- Front half of the head of a small toy spaceman. The head is turned by hand, all the way round.
- Datum: neck axis at the top face of the torso's collar. Only the neck connection may go below it.
- Collar: 10.25 mm hole in a wall about 1.7 mm thick. Behind it the room is 15.8 mm wide and free to 9 mm down.
- A 7 x 2 mm O-ring on the neck gives the friction. Its 10.4 mm seat, 1.6 mm wide, is centred 4.75 mm down.
- The rear half meets this one in the vertical plane through the axis.
- A black visor, fitted from inside, shows in the face: 26.2 mm wide, from 5.1 to 17.6 mm up. Its band behind the wall spans 4.0 to 19.1 mm.
- Load: 90 N upward on the head, half of it here; falls from 1 m.
- 100,000 a year.

The head must turn freely yet stay on at 90 N, so this half carries half of a flanged neck peg in one piece with the shell. The journal is 10 mm across, and a 13 mm flange, about 1.4 mm thick, lies behind the collar's wall. The peg is hollow with a 1.6 mm wall, like the helmet, so it cools evenly; 45 N on its 21 mm² is 2.1 MPa. Beyond the flange a 7 mm groove and a bead hold the O-ring.

It is injection moulded in ABS for the falls, and opens straight toward the parting plane. The window leaves 0.2 to 0.4 mm round the visor and has a raised rim. Brow, peak, crest, ear discs and a slotted chin guard are moulded on. One boss with a 1.8 mm pilot takes a screw from behind, and a lip 0.5 mm thick and 0.8 mm high lines up the rear half.

CAD program (CadQuery, mm):

```python
"""Helmet front. z is the height above the floor the toy stands on: the datum, the top face of the collar, is at z = 154.4 (NECK_Z). The face looks toward -y."""

import math
import cadquery as cq

WALL = 1.2
HELMET_WALL = 1.6
DRAFT, RIB_DRAFT = 1.0, 0.6  # degrees
CHIN_EDGE = 0.3  # edge radius of the chin guard
OVERRUN = 0.4  # a loft runs this far past the parting plane before it is trimmed
NECK_Z = 154.4
# z, half width, depth
SKULL = [(154.7, 9.3, 11), (156.5, 11.5, 13.1), (160, 14.1, 14.9), (165, 15.4, 15.8), (170, 15.7, 16), (175, 15.4, 15.7),
         (180, 14.4, 14.4), (184, 12.6, 12.4), (187.5, 9.6, 9.4), (189.6, 6, 6), (190.5, 2.8, 2.8)]
# an arc runs from the fifth point through the sixth to the seventh
VISOR = [(0, 172.2), (12.9, 171.8), (13.3, 168.3), (11.2, 163.5), (11.2, 161.2), (7.2, 159.8), (2.9, 159.3), (2.3, 160.4), (0, 160.4)]
BROW = [(0, 181.8), (7.5, 181.5), (10, 180.2), (17, 177), (17, 173), (0, 173)]
PEAK = [(0, 174.6), (12.4, 174.2), (13.4, 172.3), (0, 172.6)]
CREST = [(0, 194), (4.3, 194), (3.9, 187.6), (0, 187.6)]
CREST_SLOT = (2.4, 189.9, 190.7)  # half width, z from, z to
CHIN_GUARD = [(2.5, 160.2), (3.7, 154.9)]
CHIN_PROFILE = [(15.9, 160.2), (14, 154.9)]
CHIN_SLOTS = (156.1, 157.5, 158.9)
CROWN_LINE = (7.9, 8.7, 180.5, 194)
CREST_RISE, BROW_RISE, PEAK_RISE = 1.5, 0.55, 1.2
WINDOW_RIM, WINDOW_RISE = 1.1, 0.4
VISOR_TRUE_AT = 9  # the depth at which the visor's outline is true
EAR_X, EAR_Z, EAR_R, EAR_LENGTH = 14.5, 174.7, 6, 3.1
EAR_NOTCHES, EAR_PITCH = 4, 1.4
LIP, LIP_HEIGHT = 0.5, 0.8
PILOT_D, BOSS_D = 1.8, 4.6  # for a 2.3 tapping screw
HELMET_SCREW = (0, 177.8)
PEG_D, FLANGE_D, FLANGE_AT, GROOVE_AT = 10, 13, 2, 3.5
RING_D = 7
GROOVE = 2.5
KEEPER_D = 8.6
KEEPER = 1.2
PEG_WALL = 1.6
PEG_LENGTH = GROOVE_AT + GROOVE + KEEPER
HELMET_FLOOR = 2.2

FRONT_HALF = cq.Workplane("XY").box(80, 40, 80).translate((0, -20, 172))
NECK = cq.Plane(origin=(0, 0, NECK_Z), xDir=(0, 0, -1), normal=(1, 0, 0))  # x runs down the peg


def both_sides(half):
    """A symmetric outline from its half at x >= 0, given from the top down."""
    return [*half, *((-x, z) for x, z in reversed(half) if x > 1e-6)]


def box_outline(x0, x1, z0, z1):
    return [(x0, z0), (x1, z0), (x1, z1), (x0, z1)]


def grown(outline, by):
    """An outline with its sides moved outward and its corners kept sharp."""
    flat = [cq.Vector(x, z, 0) for x, z in outline]
    area = sum(a.cross(b).z for a, b in zip(flat, flat[1:] + flat[:1]))
    turn = cq.Vector(0, 0, math.copysign(1, area))
    points = []
    for before, here, after in zip(flat[-1:] + flat[:-1], flat, flat[1:] + flat[:1]):
        m = (here - before).normalized().cross(turn)
        n = (after - here).normalized().cross(turn)
        moved = here + (m + n) * (by / (1 + m.dot(n)))
        points.append((moved.x, moved.y))
    return points


def prism(outline, start=-1.0, stop=22.0, draft=DRAFT, true_at=0.0):
    """An outline drawn out from depth start to stop. It narrows with depth; a negative draft widens it, for a pocket."""
    rate = math.tan(math.radians(draft))
    near = [cq.Vector(x, -start, z) for x, z in grown(outline, (true_at - start) * rate)]
    far = [cq.Vector(x, -stop, z) for x, z in grown(outline, (true_at - stop) * rate)]
    walls = [list(corners) for corners in zip(near, near[1:] + near[:1], far[1:] + far[:1], far)]
    faces = [cq.Face.makeFromWires(cq.Wire.makePolygon(loop, close=True)) for loop in [near, far, *walls]]
    return cq.Workplane(obj=cq.Solid.makeSolid(cq.Shell.makeShell(faces)))


def visor_prism(start, draft, grow=0.0):
    """The visor's outline drawn out: a prism with sharp lower corners, trimmed by a cone along each arc."""
    rim = grown(both_sides(VISOR), grow)[:len(VISOR)]
    above, a, middle, b, notch = (cq.Vector(x, 0, z) for x, z in rim[3:8])
    low_a = a + (a - above).normalized() * 1.5
    low_b = b + (b - notch).normalized() * 1.5
    outline = both_sides([*rim[:4], (low_a.x, low_a.z), (low_b.x, low_b.z), *rim[7:]])

    arc = cq.Edge.makeThreePointArc(a, middle, b)
    center, radius = arc.arcCenter(), arc.radius()
    rate = math.tan(math.radians(draft))
    cone = cq.Solid.makeCone(
        radius + (VISOR_TRUE_AT + 2) * rate,
        radius + (VISOR_TRUE_AT - 24) * rate,
        26,
        cq.Vector(center.x, 2, center.z),
        cq.Vector(0, -1, 0),
    )
    below = cq.Workplane("XY").box(20, 24, 15, centered=False).translate((0, -23, 150)).cut(cq.Workplane(obj=cone))
    return prism(outline, start, draft=draft, true_at=VISOR_TRUE_AT).cut(below).cut(below.mirror("YZ"))


def section(wide, z, depth, lean, full=2.15):
    """Half a superellipse; full is 2 for an ellipse and 4 for a rounded box."""
    high, slope = depth + OVERRUN, math.tan(math.radians(2 * DRAFT))
    fine = []
    for k in range(201):
        rise = high * math.sin(k * math.pi / 200) ** (2 / full) if 0 < k < 200 else 0
        across = math.copysign(abs(math.cos(k * math.pi / 200)) ** (2 / full), k - 100)
        fine.append(complex(across * (wide - slope * rise), rise))
    run = [0.0]
    for p, q in zip(fine, fine[1:]):
        run.append(run[-1] + abs(q - p))

    # 15 points at even steps along the curve
    step = run[-1] / 14
    flat, i = [fine[0]], 0
    for k in range(1, 14):
        while run[i + 1] <= k * step:
            i += 1
        flat.append(fine[i] + (fine[i + 1] - fine[i]) * (k * step - run[i]) / (run[i + 1] - run[i]))
    flat.append(fine[-1])

    points = [cq.Vector(p.real, OVERRUN - p.imag, z + lean * (p.imag - OVERRUN)) for p in flat]
    ways = [cq.Vector(slope, -way, lean * way) * step for way in (1, -1)]
    curve = cq.Edge.makeSpline(points, tangents=ways, parameters=[float(k) for k in range(15)], scale=False)
    return cq.Wire.assembleEdges([curve, cq.Edge.makeLine(points[-1], points[0])])


def even(rows, count):
    """Rows at even steps, on smooth curves through the given ones."""
    steps = [math.dist(p[:2], q[:2]) + abs(p[2] - q[2]) / 2 for p, q in zip(rows, rows[1:])]
    rates = [[(v - u) / h for u, v in zip(p, q)] for p, q, h in zip(rows, rows[1:], steps)]
    slopes = [rates[0], *([(u * k + v * h) / (h + k) for u, v in zip(p, q)] for p, q, h, k in zip(rates, rates[1:], steps, steps[1:])), rates[-1]]
    out = []
    for i in range(count):
        s, k = i * sum(steps) / (count - 1), 0
        while k < len(steps) - 1 and s > steps[k]:
            s, k = s - steps[k], k + 1
        t, h = s / steps[k], steps[k]
        out.append([(1 + 2 * t) * (1 - t) ** 2 * u + t * (1 - t) ** 2 * h * p + t * t * (3 - 2 * t) * v + t * t * (t - 1) * h * q
                    for u, v, p, q in zip(rows[k], rows[k + 1], slopes[k], slopes[k + 1])])
    return out


def skull(grow=0.0, count=14):
    """The smooth half body of the helmet. grow moves the whole surface outward."""
    rows = even(SKULL, count)
    wires = []
    for i, (z, wide, depth) in enumerate(rows):
        z0, wide0, depth0 = rows[max(i - 1, 0)]
        z1, wide1, depth1 = rows[min(i + 1, count - 1)]
        slope = (depth1 - depth0) / (z1 - z0)
        length = math.hypot(wide1 - wide0, z1 - z0)
        rise = -grow * (wide1 - wide0) / length
        wide += grow * (z1 - z0) / length
        depth += grow * math.hypot(1, slope) + slope * rise
        lean = math.tan(math.radians(DRAFT)) * (1 - 2 * i / (count - 1))
        if depth > 1:
            wires.append(section(wide, z + rise, depth, lean))
    return cq.Workplane(obj=cq.Solid.makeLoft(wires)).intersect(FRONT_HALF)


def softened(panel, radius):
    """A panel that was cut from a smooth body, or the cutter of a sunk one, with the edges of its curved face rounded."""
    return panel.faces("%BSPLINE").edges().filter(lambda e: abs(e.Center().y) > 0.01).fillet(radius)


def ears(inset=0.0):
    """The false pivots: short barrels with a rounded rim and a domed face."""
    r, top = EAR_R - inset, EAR_LENGTH - inset
    profile = cq.Workplane("XY", origin=(EAR_X, 0, EAR_Z)).moveTo(-2.2, 0).lineTo(-2, r)
    if inset:
        profile = profile.lineTo(top - 0.7, r)
    else:
        profile = profile.lineTo(top - 1.3, r).threePointArc((top - 0.85, r - 0.18), (top - 0.62, r - 0.62))
    ear = (
        profile.threePointArc((top - 0.17, r / 2), (top, 0))
        .close()
        .revolve(360, (0, 0), (1, 0))
        .intersect(FRONT_HALF)
    )
    return ear.union(ear.mirror("YZ"))


def neck_barrel(profile):
    """Half of a turned form: (along, radius) points about the axis of the neck."""
    return cq.Workplane(NECK).polyline(profile).close().revolve(360, (0, 0), (1, 0)).intersect(FRONT_HALF)


def peg():
    """Half of the neck's peg: journal, the flange that keeps it in the torso, the ring's groove and the bead."""
    bead, end = GROOVE_AT + GROOVE, PEG_LENGTH
    return neck_barrel([
        (-1.4, 0), (-1.2, PEG_D / 2), (FLANGE_AT, PEG_D / 2), (FLANGE_AT + 0.07, FLANGE_D / 2),
        (GROOVE_AT - 0.12, FLANGE_D / 2), (GROOVE_AT, RING_D / 2), (bead, RING_D / 2),
        (bead + 0.05, KEEPER_D / 2), (end - 0.6, KEEPER_D / 2), (end - 0.1, KEEPER_D / 2 - 0.6), (end, 0),
    ])


def peg_core():
    """The hollow of the peg."""
    wide, narrow = PEG_D / 2 - PEG_WALL, RING_D / 2 - PEG_WALL
    end = PEG_LENGTH - WALL - 0.2
    return neck_barrel([(-4.1, 0), (-4, wide), (FLANGE_AT - 0.3, wide), (FLANGE_AT, narrow), (end - 0.1, narrow), (end, 0)])


def screw_boss(x, z):
    """The boss with its drafted pilot hole, which has a lead-in."""
    r, deep, rate = PILOT_D / 2, 24, math.tan(math.radians(RIB_DRAFT))
    return (
        cq.Workplane("XY", origin=(x, 0, z))
        .polyline([
            (r + 0.35, 1), (BOSS_D / 2, 1), (BOSS_D / 2 + (deep + 1) * rate, -deep),
            (r - deep * rate, -deep), (r, -0.4), (r + 0.35, 0),
        ])
        .close()
        .revolve(360, (0, 0), (0, 1))
    )


def seam(room):
    """The lip along the rim of the shell, broken at the neck."""
    rim = room.faces(">Y").val().outerWire()
    edges = [
        cq.Edge.makeSpline(e.positions([k / 16 for k in range(17)])) if e.geomType() == "OFFSET" else e
        for e in rim.offset2D(LIP, "arc")[0].Edges()
    ]
    band = cq.Solid.extrudeLinear(cq.Wire.assembleEdges(edges), [rim], cq.Vector(0, LIP_HEIGHT, 0))
    gap = cq.Workplane("XZ", origin=(0, 2, NECK_Z)).circle((PEG_D + 1) / 2).extrude(4)
    return cq.Workplane(obj=band).cut(gap)


def chin_depth(z):
    (d1, z1), (d0, z0) = CHIN_PROFILE
    return d0 + (d1 - d0) * (z - z0) / (z1 - z0)


def chin_guard():
    """A faceted plate of armour: a drafted outline, cut to a side profile, its edges rounded."""
    top, bottom = CHIN_PROFILE[0][1] + 1, CHIN_PROFILE[1][1] - 1
    side = (
        cq.Workplane("YZ")
        .polyline([(5, bottom), (-chin_depth(bottom), bottom), (-chin_depth(top), top), (5, top)])
        .close()
        .extrude(10, both=True)
    )
    return prism(both_sides(CHIN_GUARD), -2).intersect(side).edges().fillet(CHIN_EDGE).intersect(FRONT_HALF)


def helmet_skin():
    line = softened(prism(box_outline(*CROWN_LINE), draft=-0.6).intersect(FRONT_HALF).cut(skull(-0.3)), 0.3)
    skin = (
        skull()
        .cut(line)
        .cut(line.mirror("YZ"))
        .union(softened(skull(CREST_RISE).intersect(prism(both_sides(CREST))), 0.8))
        .union(ears())
        .union(softened(skull(BROW_RISE).intersect(prism(both_sides(BROW))), 0.8))
        .union(softened(skull(PEAK_RISE).intersect(prism(both_sides(PEAK), true_at=12)), 0.6))
        .union(softened(skull(WINDOW_RISE).intersect(visor_prism(1, DRAFT, WINDOW_RIM)), 0.35))
        .union(chin_guard())
    )
    for z in CHIN_SLOTS:
        skin = skin.cut(prism(box_outline(-1.8, 1.8, z - 0.3, z + 0.3), chin_depth(z) - 0.45, 17, draft=-10, true_at=15))
    skin = skin.cut(prism(box_outline(-CREST_SLOT[0], CREST_SLOT[0], *CREST_SLOT[1:]), 6.3, 12, draft=-3, true_at=6))
    for k in range(EAR_NOTCHES):
        z = EAR_Z + (k - (EAR_NOTCHES - 1) / 2) * EAR_PITCH
        notch = prism(box_outline(15.8, 18.5, z - 0.25, z + 0.25), 4.9, 7, draft=-6, true_at=5)
        skin = skin.cut(notch).cut(notch.mirror("YZ"))
    return skin


def helmet_room():
    floor = SKULL[0][0] + HELMET_FLOOR
    return skull(-HELMET_WALL).intersect(prism(box_outline(-20, 20, floor, 194))).union(ears(HELMET_WALL))


room = helmet_room()
window = visor_prism(3, -DRAFT).cut(skull(-HELMET_WALL - 0.3))
outside = helmet_skin().union(peg()).cut(window)
inside = room.union(peg_core()).cut(screw_boss(*HELMET_SCREW))

result = outside.cut(inside).union(seam(room))
```
